A take-out robot needs its vertical arm, 120 a year. It slides through two guide blocks with 12 kg hanging up to 1.43 m below them while the tool faces the mould, at 5 m/s² sideways. Every kilogram is lifted.

z starts at the lower end; x and y at the axis.
- **Rail:** 23 wide, seat x = 30, z = 20 to 1600, M6 every 60 from z = 30; shoulder at y = 11.5.
- **Rack:** 19.5 square, back on y = 30, flank on x = 20, z = 84.5 to 1584.5; M5 screws from the −x side at y = 38, every 100 from z = 134.5.
- **Stops on y = 30, x = −9.5:** M8 at z = 106.5, 138.5, 1534.5, 1566.5; 8 mm dowels at 122.5, 1550.5.
- **Ends:** four M5 at (±25, ±25).
- **Hoses inside:** 20 mm holes at z = 772 (−x face) and z = 300 (−y face).
- **M5 for brackets:** −x face, y = −4, z = 802, 846; −y face, x = 6, z = 208, 340.

Rail and rack both need a straight shoulder along nearly the whole arm. An extrusion gives both without milling, so I draw a special section in 6063-T6, saw it to 1,600 mm, and drill and tap it in a jig.

The tube is 60 × 60 with 9 mm walls, and 10 mm under the rail for its M6 threads. A 4 × 4 lip is the rail's shoulder. A fin 12 thick and 16 high backs the rack, whose screws pass through it in 5.8 holes. The inner corners are filled, which puts more metal round the M5 threads in both ends. The hollow is the hose duct.

The section has about 2,180 mm², so the arm weighs 2,180 × 1,600 × 2.7 × 10⁻⁶ = 9.4 kg; steel would weigh 27 kg. The price is sway: 60 N at 1.43 m bends it by up to 0.9 mm, so the robot must wait for it to settle.

The model, in FreeCAD:

```python
"""Arm."""

import math
import FreeCAD as App
import Part
from FreeCAD import Vector

X, Y, Z = Vector(1, 0, 0), Vector(0, 1, 0), Vector(0, 0, 1)
CORNERS = ((1, 1), (-1, 1), (-1, -1), (1, -1))
PITCH = {3: 0.5, 4: 0.7, 5: 0.8, 6: 1, 8: 1.25, 10: 1.5, 12: 1.75}
DRILL_POINT = math.tan(math.radians(31))  # height of a 118 degree point over its radius
PRESS = 0.02
LIFT_RANGE = (-987, 113)  # stroke 1100
ARM_Y = -1250
GUIDE_25_W, GUIDE_25_SCREW, GUIDE_25_HEIGHT = 23, 6, 40  # HGR25 with HGH25CA
GUIDE_20_HEIGHT = 30  # HGR20 with HGW20CC
RAIL_PITCH = 60
SEAT_DEPTH = 0.5
RACK_MODULE = 2
PINION_LEAD = 160
PINION_R = PINION_LEAD / (2 * math.pi)
RACK_SIDE = 19.5
LIFT_RACK_L = 1500
RACK_BACK = RACK_SIDE - RACK_MODULE  # pitch line to back
RACK_REACH = RACK_BACK + PINION_R  # back to pinion axis
RACK_HOLE_PITCH, RACK_HOLE_IN, RACK_HOLE_D = 100, 8, 5.8  # M5, ISO 273 coarse
RACK_DROP = 70 - RACK_SIDE / 2  # a drive's mounting face to the middle of its rack, whose seat lies 70 from that face
BEAM_Z = 250
BEAM_H = 100
BEAM_TOP = BEAM_Z + BEAM_H - SEAT_DEPTH
BUMPER_L = 40
PLATE_T = 30
PLATE_TOP = BEAM_TOP + GUIDE_25_HEIGHT + PLATE_T
STOP_SCREWS = (-26, -58)
STOP_DOWEL_D = 8
OVERTRAVEL = 40  # from the end of a range to the bumper: room to brake from full speed
CROSS_X = -605
HEAD_T = 20
LIFT_DRIVE_Z = 245
LIFT_RACK_START = -1100
ANVIL_Z = (118, 202)
ARM_SIDE, ARM_L, ARM_WALL, ARM_BACK, ARM_CORNER, ARM_Z = 60, 1600, 9, 10, 16, 210
ARM_X = CROSS_X - HEAD_T - GUIDE_25_HEIGHT - ARM_SIDE / 2
FIN_X = (8, 20)
FIN_H = 16
ARM_PORT = 25
LIFT_RAIL_Z, LIFT_RAIL_L = 20, 1580
LIFT_STOP_X, RAIL_LIP = -9.5, 4  # the lip is the rail's shoulder
HOSE_INLET_Z, HOSE_HOLE_D = 772, 20
BRACKET_SLOTS = (-4, 34, 72, 110)
BRACKET_SCREW_Z = (802, 846)
JUNCTION_AT = (6, 274)
JUNCTION_SCREWS = 66
JUNCTION_INLET_Z = 300


def place(origin, x_dir=X, z_dir=Z):
    """A frame at the origin given, with its x and z axes along x_dir and z_dir."""
    return App.Placement(Vector(*origin), App.Rotation(x_dir, z_dir.cross(x_dir), z_dir, "ZXY"))


CROSS = place((CROSS_X, ARM_Y, PLATE_TOP + GUIDE_20_HEIGHT))
ARM = place((ARM_X, ARM_Y, ARM_Z))
LIFT_DRIVE_Y = ARM_SIDE / 2 + RACK_REACH
LIFT_DRIVE = CROSS * place((0, LIFT_DRIVE_Y, LIFT_DRIVE_Z), -Y, X)
LIFT_RACK = LIFT_DRIVE * place((PINION_R, LIFT_RACK_START, -RACK_DROP))
LIFT_RAIL = ARM * place((ARM_SIDE / 2, 0, LIFT_RAIL_Z), Y, X)
STOP_GAP = BUMPER_L + OVERTRAVEL
LIFT_STOP_Z = (ANVIL_Z[0] - LIFT_RANGE[1] - STOP_GAP, ANVIL_Z[1] - LIFT_RANGE[0] + STOP_GAP)
LIFT_STOPS = []
for z, way in zip(LIFT_STOP_Z, (Z, -Z)):
    LIFT_STOPS.append(CROSS * place((ARM_X - CROSS_X + LIFT_STOP_X, ARM_SIDE / 2, z), way, Y))


def spots(frames, points, seen_from):
    """Points given in one or more frames, as they lie in another."""
    frames = frames if isinstance(frames, list) else [frames]
    return [(seen_from.inverse() * frame).multVec(Vector(*point)) for frame in frames for point in points]


def spaced(length, pitch):
    """As many places as fit at that pitch, centred on the length."""
    count = int((length - 1) // pitch) + 1
    return [(length - (count - 1) * pitch) / 2 + k * pitch for k in range(count)]


def square(half_x, half_y, z=0):
    return [(i * half_x, j * half_y, z) for i, j in CORNERS]


def rail_holes(length, z=0):
    return [(0, y, z) for y in spaced(length, RAIL_PITCH)]


def rack_holes(length, z=-RACK_SIDE / 2):
    return [(RACK_BACK - RACK_HOLE_IN, y, z) for y in spaced(length, RACK_HOLE_PITCH)]


def stop_holes(z=0):
    return [(x, 0, z) for x in STOP_SCREWS]


def stop_dowel(z=0):
    return [(sum(STOP_SCREWS) / 2, 0, z)]


def bore(points, way, d, depth):
    return [Part.makeCylinder(d / 2, depth, Vector(*point), way) for point in points]


def tapped(points, way, size, depth):
    """Blind threads; the tap drill goes two pitches further."""
    drill_r = round(size - PITCH[size], 1) / 2
    drill_depth = depth + 2 * PITCH[size]
    profile = Part.makePolygon([
        Vector(0, 0, 0),
        Vector(size / 2, 0, 0),
        Vector(size / 2, 0, depth),
        Vector(drill_r, 0, depth),
        Vector(drill_r, 0, drill_depth),
        Vector(0, 0, drill_depth + drill_r * DRILL_POINT),
        Vector(0, 0, 0),
    ])
    hole = Part.Face(profile).revolve(Vector(0, 0, 0), Z, 360)
    return [hole.transformed(place(point, X, way).toMatrix()) for point in points]


def prism(points, length):
    corners = [Vector(x, y, 0) for x, y in points]
    return Part.Face(Part.makePolygon(corners + corners[:1])).extrude(Z * length)


def octagon(side, corner):
    half, flat = side / 2, side / 2 - corner
    return [(half, -flat), (half, flat), (flat, half), (-flat, half), (-half, flat), (-half, -flat), (-flat, -half), (flat, -half)]


def arm_section():
    """Outside and inside of the extrusion."""
    half = ARM_SIDE / 2
    side, back, corner = half - ARM_WALL, half - ARM_BACK, half - ARM_CORNER
    outside = octagon(ARM_SIDE, 1)
    outside[3:3] = [(FIN_X[1], half), (FIN_X[1], half + FIN_H), (FIN_X[0], half + FIN_H), (FIN_X[0], half)]
    outside[1:1] = [(half, GUIDE_25_W / 2), (half + RAIL_LIP, GUIDE_25_W / 2), (half + RAIL_LIP, GUIDE_25_W / 2 + RAIL_LIP), (half, GUIDE_25_W / 2 + RAIL_LIP)]
    inside = [(back, -corner), (back, corner), (corner, side), (-corner, side), (-side, corner), (-side, -corner), (-corner, -side), (corner, -side)]
    return outside, inside


BRACKET_SCREWS = [(-ARM_SIDE / 2, BRACKET_SLOTS[0], z) for z in BRACKET_SCREW_Z]  # in line with a slot in the bracket, through which the driver goes
JUNCTION_PLACE = ARM * place((JUNCTION_AT[0], -ARM_SIDE / 2, JUNCTION_AT[1]), X, -Y)
JUNCTION_HOLES = [(0, side * JUNCTION_SCREWS, 0) for side in (-1, 1)]

half = ARM_SIDE / 2
outside, inside = arm_section()
arm = prism(outside, ARM_L).cut(prism(inside, ARM_L))

holes = bore(spots(LIFT_RAIL, rail_holes(LIFT_RAIL_L), ARM), -X, GUIDE_25_SCREW, ARM_BACK)
holes += bore(spots(LIFT_RACK, rack_holes(LIFT_RACK_L), ARM), -X, RACK_HOLE_D, FIN_X[1] - FIN_X[0])
holes += bore(spots(LIFT_STOPS, stop_holes(), ARM), -Y, 8, ARM_WALL)
holes += bore(spots(LIFT_STOPS, stop_dowel(), ARM), -Y, STOP_DOWEL_D - PRESS, ARM_WALL)
holes += bore(spots(JUNCTION_PLACE, JUNCTION_HOLES, ARM), Y, 5, ARM_WALL)
holes += bore(BRACKET_SCREWS, X, 5, ARM_WALL)
holes += bore([(-half, 0, HOSE_INLET_Z)], X, HOSE_HOLE_D, ARM_WALL)
holes += bore([(0, -half, JUNCTION_INLET_Z)], Y, HOSE_HOLE_D, ARM_WALL)
for z, way in ((0, Z), (ARM_L, -Z)):
    holes += tapped(square(ARM_PORT, ARM_PORT, z), way, 5, 14)

result = arm.cut(holes)
Part.show(result)
```
